- Covers the live header on top of a stepping motor and leaves its front open for the plug.
- Datum: the motor's axis, and the front of an upright metal tab that closes the hood's back. Distances forward are from that tab.
- The stator's top is 21 mm above the axis, and its rear face 7.3 mm forward.
- A board 20.2 mm wide rises from below the stator's top to 28.6 mm above the axis, 1.8 to 2.8 mm forward.
- The header is 17.4 mm wide, from 21.9 to 28.4 mm above the axis, and runs from the board to 11.8 mm forward; two horns at its lower corners, which guide the plug, run on to 15.1 mm.
- Two arms, 1.3 mm wide at 9.5 mm to each side, rise between 2.8 and 7.3 mm forward. Posts of 2.6 mm stand below at 7.8 mm to each side.
- The hood goes on from above; then board and header slide in from the rear.
- Room: 24 mm wide, up to 33 mm above the axis. UL 94 V-0. 50,000 a year.

The order of fitting lets the neighbours hold the hood, so it needs neither screws nor snaps. It is a tube of PA6 V0, 22 mm wide, 8.8 high and 13.3 long, with 0.6 mm walls. A core enters from the back, and 0.5° of taper lets it out.

The floor lies between the stator and the header, with 0.2 to 0.3 mm to spare. Once the header is in, the hood can't lift off. A lip 11.6 mm wide hangs 1.2 mm below the floor and hooks behind the stator's rear face, which stops the hood from being pulled forward; the tab stops it at the back. The lip passes between the posts with 0.7 mm at each side.

Behind the lip the floor is open from wall to wall, because the board comes up there. Two openings run 1.4 mm further forward at the sides for the arms, which then locate the hood sideways.

CAD program (CadQuery, mm):

```python
"""Hood."""

import cadquery as cq

FRAME = 42
CAP_L = 8.5
SHEET = 0.5
STATOR_SHEETS = 44  # the die gauges the strip and adds or drops a sheet, which holds the stack within 0.25
STACK_L = STATOR_SHEETS * SHEET
STACK_END = CAP_L + STACK_L
BODY_L = STACK_END + CAP_L
TAB_T = 1.2
ARM_X = 9.5  # two arms carry the board beside the header, past its pins, and bear the plug's pull on the stack's face
ARM_W = 1.3
HOOD_W = 22
HOOD_H = 8.8
HOOD_L = 13.3
HOOD_WALL = 0.6
HOOD_DRAFT = 0.5
HOOD_LIP_W = 11.6  # hooks behind the stack, between the board's posts
HOOD_LIP_H = 1.2
HOOD_LIP_T = 0.8
HOOD_PLAY = 0.3  # to the stack's face, the arms and the header
HOOD_LIP_AT = BODY_L - TAB_T - STACK_END - HOOD_PLAY  # from the hood's back to the lip's face


def hood_tube(inset):
    """The hood's outside (inset 0) or inside, from its back at z = 0."""
    profile = (
        cq.Sketch()
        .rect(HOOD_W - 2 * inset, HOOD_H - 2 * inset)
        .vertices()
        .fillet(0.2 if inset else 0.4)
        .reset()
    )
    return (
        cq.Workplane("XY", origin=(0, (FRAME + HOOD_H) / 2, 0))
        .placeSketch(profile)
        .extrude(HOOD_L, taper=HOOD_DRAFT)
    )


def hood_gap():
    """The floor is open from wall to wall behind the lip, where the board comes up, and further on at both sides, for the arms."""
    half, arm = HOOD_W / 2 - HOOD_WALL, ARM_X - ARM_W / 2 - HOOD_PLAY
    floor = cq.Workplane("XY", origin=(0, FRAME / 2, 0))
    board = floor.rect(2 * half, 2 * HOOD_LIP_H + 2).extrude(HOOD_LIP_AT - HOOD_LIP_T, taper=HOOD_DRAFT)
    arms = (
        cq.Workplane("XY", origin=(0, FRAME / 2, 0))
        .pushPoints([(side * (half + arm) / 2, 0) for side in (1, -1)])
        .rect(half - arm, 2 * HOOD_LIP_H + 2)
        .extrude(HOOD_LIP_AT + 2 * HOOD_PLAY, taper=HOOD_DRAFT)
    )
    return board.union(arms)


lip = cq.Workplane("XY", origin=(0, FRAME / 2 - HOOD_LIP_H, HOOD_LIP_AT - HOOD_LIP_T)).box(
    HOOD_LIP_W, HOOD_LIP_H + HOOD_WALL / 2, HOOD_LIP_T, centered=(True, False, False)
)

result = hood_tube(0).union(lip).cut(hood_tube(HOOD_WALL)).cut(hood_gap())
```
